Background: a lift gearhead is clamped to a steel bulkhead and can slide 2.5 mm either way to tension a chain. An M8 × 30 screw pushes it along. This part holds that screw.

- Datum: the bulkhead's face on the gearhead's side, and the edge of the gearhead's flange at mid-travel.
- The flange is 20 mm thick, standing on that face.
- The bulkhead carries on 22 mm past the flange's edge, so the part has to fit there.
- The screw must press on the flange's edge, well inside its thickness, and be locked by a nut.
- Worst push: 2.75 kN, the whole pull of one chain, should the clamping screws slip.
- It sits under covers and is never taken off.
- One per machine, 150 a year.

A small block of 10 mm S235 plate, laser-cut and tapped M8 through, is enough; 10 mm of thread is more than the screw's diameter.

It stands 24 mm out from the bulkhead and is 28 mm high. The thread is in the middle, 12 mm from the bulkhead's face, so the screw's end bears between 8 and 16 mm on a flange 20 thick.

The push bends the lug at its root: 2.75 kN × 12 mm = 33 N m on a section 28 × 10 gives 71 MPa, which S235 and a weld all round can carry.

Set 6 mm from the flange's edge, the lug stays clear through the 2.5 mm of travel, and its far face still lies 6 mm inside the bulkhead's end. At the end of the travel the flange is 3.5 mm away, so the weld bead on that side is ground back to a 3 mm leg wherever it stands larger; even with 3 mm all round, the push bends the weld with only about 50 MPa. The two corners at the weld are left square for full contact; the outer two are rounded to 4 mm.

The part in CadQuery (millimetres):

```python
"""Jack lug.

The origin is on the thread's axis, in the face toward the flange. The bulkhead's face is at x = -12,
the flange's edge at mid-travel is at z = -6, and y runs along the lug's height.
"""

import cadquery as cq

WALL_T = 10
JACK_LUG = (24, 28)

wide, high = JACK_LUG
result = (
    cq.Workplane("XY")
    .rect(wide, high)
    .extrude(WALL_T)
    .edges("|Z and >X")
    .fillet(4)
    .cut(cq.Workplane("XY").circle(4).extrude(WALL_T))  # M8
)
```
